Standing still inside a turning AGV wheel, this part closes one end of its greased hub gear, carries a wheel bearing (10.7 kN radial, 2.5 kN axial) and holds three planets against 300 N·m; 400 a year are needed. Measured outwards from the wheel's middle, the planets' washers rest on it at 18.5 mm, their pins having Ø13 x6 stubs, 16 long, on radius 33.75 from 0°; the bearing, 100 × 125 × 13, lies from 18.5 to 31.5, and a lip seal runs on Ø105 from 32 to 37. A side plate has its face at 38 and a Ø90 recess down to 41, with six M8 screws on Ø70 from 30° and two Ø8 dowels on that circle at 60° and 300°; on the axis a Ø14 shaft passes, with its seal, 14 × 24 × 7, on the gear side of its bearing, 12 × 28 × 8, which ends flush at 41.

Nearly every surface is round about one axis, so this is a turned part. 42CrMo4 bar bought at 30 HRC is strong enough for the pins and needs no hardening afterwards.

- **Pins:** each takes 300/(3 × 0.03375) = 2.96 kN on an overhanging end. Their reamed Ø13 H7 holes go right through the 22.5 mm body, so the 16 mm stubs are gripped over their whole length.
- **Bearing seat:** Ø99.975, so that the inner ring slides on. The Ø105 shoulder behind it stops the ring and serves as the lip seal's ground track.
- **Side plate:** the part seats only on the recess floor at 41 mm. Its shoulder stops at 37.7 mm, 0.3 mm clear of the plate, so the two faces cannot fight.
- **Centre:** stepped bores take shaft bearing and seal from outside, then narrow to Ø16 round the shaft.
- **Threads:** M8, 13 mm deep.

The model, in build123d:

```python
"""Fixed carrier. z = 0 is the wheel's middle and outwards is -z: the planets' face is at -18.5, the recess floor at -41."""

import math
from build123d import *

LEAD = 0.5  # lead-in chamfer of seats and spigots
PILOT_PLAY = 0.06
PIN_TIGHT = 0.02  # a hole that keeps an m6 dowel is reamed so much under size
PITCH = {3: 0.5, 4: 0.7, 5: 0.8, 6: 1, 8: 1.25, 10: 1.5, 12: 1.75}
CHEEK_IN = 38
WHEEL_BEARING, BEARING_AT = (100, 125, 13), 18.5  # 61820; its inner side
HUB_SEAL = (105, 125, 5)
CARRIER_PILOT = 90
SPIGOT_DEEP = 3
SPIGOT_PCD = 70
SPIGOT_THREAD_DEEP = 13
CARRIER_DOWEL_D = 8
CARRIER_DOWEL_DEEP = 12
HUB_M = 1.5
SUN_TEETH = 18
PLANET_TEETH = 27
ORBIT = HUB_M * (SUN_TEETH + PLANET_TEETH) / 2
PIN_STUB = 13
SHAFT_BEARING = (12, 28, 8)
SHAFT_SEAL = (14, 24, 7)
SHAFT_HOLE = 16
WHEEL_SEAT_D = WHEEL_BEARING[0] - 0.025
BEARING_BORE = SHAFT_BEARING[1] - 0.02
CARRIER_RELIEF = 0.3  # the fixed carrier seats on the floor of its recess, and its shoulder stays clear of the side plate
SPIGOT_BACK = CHEEK_IN + SPIGOT_DEEP
SEAL_TRACK_AT = BEARING_AT + WHEEL_BEARING[2]
DOWN = (Align.CENTER, Align.CENTER, Align.MAX)


def polar(r, angle):
    return r * math.cos(math.radians(angle)), r * math.sin(math.radians(angle))


def circle_of(d, count, start=0):
    return [polar(d / 2, start + 360 * k / count) for k in range(count)]


def level(points, z, below=False):
    """Places at height z for features that go down into a face, or up into it from below."""
    return [Location((x, y, z), (180 if below else 0, 0, 0)) for x, y in points]


def corners(section):
    """A half section (diameter, z, chamfer) as points (radius, z)."""
    points, out = [Vector(p[0] / 2, p[1]) for p in section], []
    for k, (p, given) in enumerate(zip(points, section)):
        ends = [p + (points[j % len(points)] - p).normalized() * given[2] for j in (k - 1, k + 1)] if len(given) > 2 else [p]
        out += [(e.X, e.Y) for e in ends]
    return out


def half_section(section):
    return Face(Wire.make_polygon([(r, 0, z) for r, z in corners(section)]))


def drilled(d, depth, lead=0):
    Cylinder(d / 2, depth, align=DOWN, mode=Mode.SUBTRACT)
    if lead:
        Cone(d / 2, d / 2 + lead, lead, align=DOWN, mode=Mode.SUBTRACT)


def tapped(d, depth):
    drilled(d, depth)
    drilled(round(d - PITCH[d], 1), depth + 3 * PITCH[d])


PLANET_ANGLES = (0, 120, 240)
PLANETS_AT = [polar(ORBIT, a) for a in PLANET_ANGLES]
SPIGOT_SCREWS_AT = circle_of(SPIGOT_PCD, 6, 30)
CARRIER_DOWELS_AT = [polar(SPIGOT_PCD / 2, a) for a in (60, 300)]


def spigot_outside(pilot, nose=BEARING_AT, shoulder=SEAL_TRACK_AT, back=CHEEK_IN):
    return [(WHEEL_SEAT_D, nose, LEAD), (WHEEL_SEAT_D, shoulder), (HUB_SEAL[0], shoulder, LEAD), (HUB_SEAL[0], back, LEAD),
            (pilot - PILOT_PLAY, back), (pilot - PILOT_PLAY, SPIGOT_BACK, LEAD)]


SHAFT_SHOULDER = SHAFT_BEARING[2] - SPIGOT_BACK
SHAFT_SEAL_AT = SHAFT_SHOULDER + 1
FIXED_CARRIER_SECTION = [(BEARING_BORE, -SPIGOT_BACK, LEAD), *[(d, -z, *c) for d, z, *c in spigot_outside(CARRIER_PILOT, back=CHEEK_IN - CARRIER_RELIEF)[::-1]], (SHAFT_HOLE, -BEARING_AT, LEAD),
                         (SHAFT_HOLE, SHAFT_SEAL_AT + SHAFT_SEAL[2]), (SHAFT_SEAL[1], SHAFT_SEAL_AT + SHAFT_SEAL[2]), (SHAFT_SEAL[1], SHAFT_SHOULDER, LEAD), (BEARING_BORE, SHAFT_SHOULDER)]

with BuildPart() as carrier:
    revolve(half_section(FIXED_CARRIER_SECTION), Axis.Z)
    with Locations(level(PLANETS_AT, -BEARING_AT)):
        drilled(PIN_STUB, SPIGOT_BACK)
    with Locations(level(SPIGOT_SCREWS_AT, -SPIGOT_BACK, below=True)):
        tapped(8, SPIGOT_THREAD_DEEP)
    with Locations(level(CARRIER_DOWELS_AT, -SPIGOT_BACK, below=True)):
        drilled(CARRIER_DOWEL_D - PIN_TIGHT, CARRIER_DOWEL_DEEP, LEAD)
        drilled(CARRIER_DOWEL_D - 0.2, CARRIER_DOWEL_DEEP + 2)

result = carrier.part
```
